Upper deck of a six-legged walking robot; it holds the legs' top pivots and the electronics. Datum: body centre, +x right as seen from the front, +y rear, mm.

- Pivots: six pressed-in bushes, barrel Ø6.43, at radius 137, every 60° from +x. Each takes 90 N sideways.
- Outside each pivot a hip turns ±45° and comes within 15.4 of its axis.
- Twelve posts, 4-40 screws: radius 95.25, every 30° from 15°.
- Circuit board, 4-40: (±25.4, ±34.3). Lamp posts, 4-40: (20, −46), (6, 46).
- Switch bushes: Ø12 at (38, 62), Ø6 at (−34, 50).
- Battery, 46 × 26.5, long side on x, centred at (56, 0), tied down.
- Power plug, 13.5 wide, at y −38, and two Ø2.4 wires at y −18.7; both tied at x −86.
- Six lead bundles, Ø6.2, and smaller wires come up from below.
- Payload 0.3 kg. Dry, indoors. 200 a year.

Everything mounts on one plane, so a flat plate will do. It is laser-cut from 3.175 mm polycarbonate, which stands knocks and needs no mould at 200 a year.

A 216 mm disc carries the posts and equipment. Six arms, 25.4 mm wide, reach out to the pivots. Their round ends leave 9.5 mm of sheet about each bore and stay 2.7 mm clear of the turning hip. The bores are reamed to 6.35 mm for the press fit; 90 N on 6.35 × 3.175 mm is 4.5 MPa on average, and more at the edges because the load enters below the sheet.

Four side windows of 35 × 34 mm and two end windows of 44 × 23 mm let the wiring through. The 32 mm bridge between the right-hand windows carries the battery, and its tie goes round that bridge. Window corners and arm roots have 3 mm radii.

Screw holes are 3.1 mm, switch holes 0.2 mm over their bushes, and pairs of 3.2 mm holes take the other ties. Two spare 4.8 mm holes sit at the front rim.

CAD program (CadQuery, mm):

```python
"""Top deck."""

import math
import cadquery as cq

INCH = 25.4
SHEET = INCH / 8  # polycarbonate
SCREW_HOLE = 3.1
PIVOT_HOLE = INCH / 4
DECK_R = 108
ARM_W = INCH
HIP_CIRCLE_R = 137
POST_CIRCLE_R = 3.75 * INCH
POST_COUNT = 12
SIDE_WINDOW, SIDE_WINDOW_AT = (35, 34), (62.5, 33)
END_WINDOW, END_WINDOW_Y, WINDOW_R = (44, 23), 66.5, 3
SPARE_HOLE, SPARE_HOLE_PITCH, SPARE_HOLE_Y = 4.8, INCH / 2, -92
BOARD_HOLES_L = 68.6
BOARD_HOLES_W = 50.8
MARKER_POSTS = [(20, -46, 0), (6, 46, 180)]  # x, y, turn
POWER_PLUG = (22, 13.5, 10)
POWER_PLUG_AT = (-74, -38)
TIE_T = 0.8
TIE_HOLE = 3.2
PLUG_TIE_X = -86
PACK_LEAD_Y = -18.7  # the two wires are tied to the deck behind the power plug
STOP_SWITCH = dict(at=(38, 62), bush_d=12)
LOGIC_SWITCH = dict(at=(-34, 50), bush_d=6)
SWITCH_PLAY = 0.2
POWER_WIRE_D = 2.4
LEGS = {
    "right middle": 0,
    "right rear": 60,
    "left rear": 120,
    "left middle": 180,
    "left front": 240,
    "right front": 300,
}


def polar(r, angle):
    return r * math.cos(math.radians(angle)), r * math.sin(math.radians(angle))


def grid(length, width):
    return [(i * length / 2, j * width / 2) for i in (-1, 1) for j in (-1, 1)]


def row(count, pitch):
    return [(k - (count - 1) / 2) * pitch for k in range(count)]


POSTS = [polar(POST_CIRCLE_R, (k + 0.5) * 360 / POST_COUNT) for k in range(POST_COUNT)]
CONTROLLER_HOLES = grid(BOARD_HOLES_W, BOARD_HOLES_L)
PLUG_TIE_HOLES = [(PLUG_TIE_X, POWER_PLUG_AT[1] + y) for y in row(2, POWER_PLUG[1] + TIE_T)]
PACK_TIE_HOLES = [(PLUG_TIE_X, PACK_LEAD_Y + y) for y in row(2, 2 * (POWER_WIRE_D + TIE_T))]


def windows(size, points):
    return cq.Workplane("XY").pushPoints(points).rect(*size).extrude(SHEET).edges("|Z").fillet(WINDOW_R)


def deck_blank():
    blank = cq.Workplane("XY").circle(DECK_R).extrude(SHEET)
    for station in LEGS.values():
        arm = (
            cq.Workplane("XY")
            .transformed(rotate=(0, 0, station))
            .center(HIP_CIRCLE_R / 2, 0)
            .slot2D(HIP_CIRCLE_R + ARM_W, ARM_W)
            .extrude(SHEET)
        )
        blank = blank.union(arm)
    return (
        blank.edges("|Z")
        .filter(lambda e: abs(math.hypot(e.Center().x, e.Center().y) - DECK_R) < 0.01)
        .fillet(WINDOW_R)
    )


deck = (
    deck_blank()
    .cut(windows(SIDE_WINDOW, grid(2 * SIDE_WINDOW_AT[0], 2 * SIDE_WINDOW_AT[1])))
    .cut(windows(END_WINDOW, [(0, -END_WINDOW_Y), (0, END_WINDOW_Y)]))
    .faces(">Z")
    .workplane(origin=(0, 0, SHEET))
    .pushPoints([polar(HIP_CIRCLE_R, station) for station in LEGS.values()])
    .hole(PIVOT_HOLE)
    .pushPoints([(x, SPARE_HOLE_Y) for x in row(2, SPARE_HOLE_PITCH)])
    .hole(SPARE_HOLE)
    .pushPoints(POSTS + CONTROLLER_HOLES + [post[:2] for post in MARKER_POSTS])
    .hole(SCREW_HOLE)
)
for toggle in (STOP_SWITCH, LOGIC_SWITCH):
    deck = deck.pushPoints([toggle["at"]]).hole(toggle["bush_d"] + SWITCH_PLAY)
deck = deck.pushPoints(PLUG_TIE_HOLES + PACK_TIE_HOLES).hole(TIE_HOLE)

result = deck
```
